The lower shell of an indoor robot, 1 mm sheet steel welded and ground flush, has an open rear right corner that needs a closing piece with a lit window in its upper face. From the floor under the tower (x right, y forward, z up, in mm), the upper face has its corners at (234, -177, 329), (180, -252, 329), (139, -252, 228) and (234, -162, 302); the lower face shares the last two and runs on to (234, -170, 256), (208, -196, 225) and (194, -225, 120). A 3 mm diffuser with a 46 x 22 mm LED holder on its back will be bonded behind the window, the shell is wiped with disinfectant, and we build 12 robots a year.

Both faces are flat and share one edge, so I cut them as a single blank of 1 mm DC01 and fold it by about 29 degrees along that edge. This saves a weld in the most visible corner. The material matches the panels around it, so it welds and takes powder like them.

Along the other edges the blank stops where the inner edges of the sheets meet, less 0.1 mm. Each seam is left with a 0.2 mm root gap and an open outer groove for the TIG weld.

The window follows the outline of the upper face, at least 8 mm inside it, with 1.5 mm corner radii. That border gives the diffuser a flat land to be glued to and keeps it off the welds and the fold. Laser cutting makes the odd four-sided shape at no extra cost.

The part in OpenSCAD (millimetres):

```openscad
// Right heel.

$fn = 96;

RIM_Z = 45;
HIP_Z = 225;
WAIST_Z = 256;
SHOULDER_Z = 432;
RIM_X = 184;
HIP_X = 208;
SIDE_X = 234;
REAR_Y = -278;
BACK_Y = -252;
HEEL_Y = -206;
RIDGE_Z = 398;
BACK_Z = 228;
LIDAR_Z = 340;
SLOT_H = 22;
SILL_Z = LIDAR_Z - SLOT_H / 2;
RIDGE = [189, REAR_Y, RIDGE_Z];
NOTCH = [SIDE_X, -162, 302];
BACK_CORNER = [139, BACK_Y, BACK_Z];
KNEE = [194, -225, 120];
SKIN = 1;    // sheet thickness
SEAM = 0.2;  // root gap of the welded seams
WINDOW_INSET = 8;
WINDOW_R = 1.5;
eps = 0.01;

function unit(v) = v / norm(v);

// A plane is [point, normal].
// The plane through three corners, facing away from the middle of the body.
function through(a, b, c) =
    let (normal = unit(cross(b - a, c - a)))
    [a, normal * sign(normal * (a - [0, 0, WAIST_Z]))];

function lengthwise(a, b) = through([a[0], 0, a[1]], [b[0], 0, b[1]], [a[0], 1, a[1]]);

function crosswise(a, b) = through([0, a[0], a[1]], [0, b[0], b[1]], [1, a[0], a[1]]);

sill = [[0, 0, SILL_Z], [0, 0, 1]];
side = lengthwise([SIDE_X, SHOULDER_Z], [SIDE_X, WAIST_Z]);
hip = lengthwise([SIDE_X, WAIST_Z], [HIP_X, HIP_Z]);
skirt = lengthwise([HIP_X, HIP_Z], [RIM_X, RIM_Z]);
back = crosswise([BACK_Y, SILL_Z], [BACK_Y, BACK_Z]);
lean = crosswise([BACK_Y, BACK_Z], [HEEL_Y, RIM_Z]);
tail = through(RIDGE, BACK_CORNER, NOTCH);
heel = through(NOTCH, BACK_CORNER, KNEE);

// The point in which three planes meet.
function meet(a, b, c) =
    (cross(b[1], c[1]) * (a[0] * a[1])
     + cross(c[1], a[1]) * (b[0] * b[1])
     + cross(a[1], b[1]) * (c[0] * c[1])) / (a[1] * cross(b[1], c[1]));

// The crease between heel and tail runs from BACK_CORNER to NOTCH.
along = unit(NOTCH - BACK_CORNER);
angle = acos(heel[1] * tail[1]);
setback = SKIN * tan(angle / 2);  // from the crease to the start of the bend

// The outer face of a facet, bounded by its neighbours in turn, clockwise as seen from outside.
// At a seam it stops where the inner edges meet, less the gap.
// The corners are measured from BACK_CORNER, with x along the crease.
function facet(plane, ring, gaps) =
    let (
        n = len(ring),
        normal = plane[1],
        across = cross(normal, along),
        sharp = [for (k = [0:n - 1]) meet(plane, ring[(k + n - 1) % n], ring[k])],
        edges = [for (k = [0:n - 1])
            let (
                inward = unit(cross(sharp[(k + 1) % n] - sharp[k], normal)),
                beside = ring[k][1],
                mitre = inward * beside < 0 ? SKIN * tan(acos(normal * beside) / 2) : 0
            )
            [sharp[k] + inward * (gaps[k] + mitre), inward]]
    )
    [for (k = [0:n - 1])
        let (p = meet(plane, edges[(k + n - 1) % n], edges[k]) - BACK_CORNER)
        [p * along, p * across]];

root = SEAM / 2;
heel_face = facet(heel, [tail, side, hip, skirt, lean], [setback, root, root, root, root]);
tail_ring = [sill, side, heel, back];
tail_face = facet(tail, tail_ring, [root, root, setback, root]);
tail_window = facet(tail, tail_ring, [for (k = [0:3]) WINDOW_INSET]);

module sheet(corners) {
    translate([0, 0, -SKIN])
        linear_extrude(height = SKIN)
            polygon(corners);
}

module light_window() {
    translate([0, 0, -2 * SKIN])
        linear_extrude(height = 4 * SKIN)
            offset(r = WINDOW_R)
                offset(delta = -WINDOW_R)
                    polygon(tail_window);
}

// The bend, at an inner radius of SKIN, over the length that both sheets share.
module bend() {
    steps = 12;
    start = max(heel_face[0][0], tail_face[3][0]);
    end = min(heel_face[1][0], tail_face[2][0]);
    centre = [-setback, SKIN];
    lap = eps * [cos(angle), sin(angle)];
    function arc_point(r, a) = centre + r * [sin(a), -cos(a)];

    translate([start, 0, 0])
        rotate([90, 0, 90])
            linear_extrude(height = end - start)
                polygon(concat(
                    [arc_point(SKIN, 0) - [eps, 0]],
                    [for (i = [0:steps]) arc_point(SKIN, angle * i / steps)],
                    [arc_point(SKIN, angle) + lap, arc_point(2 * SKIN, angle) + lap],
                    [for (i = [steps:-1:0]) arc_point(2 * SKIN, angle * i / steps)],
                    [arc_point(2 * SKIN, 0) - [eps, 0]]
                ));
}

module right_heel() {
    across = cross(heel[1], along);
    multmatrix([
        [along[0], across[0], heel[1][0], BACK_CORNER[0]],
        [along[1], across[1], heel[1][1], BACK_CORNER[1]],
        [along[2], across[2], heel[1][2], BACK_CORNER[2]],
        [0, 0, 0, 1]
    ])
        union() {
            sheet(heel_face);
            bend();
            rotate([angle, 0, 0])
                difference() {
                    sheet(tail_face);
                    light_window();
                }
        }
}

right_heel();
```
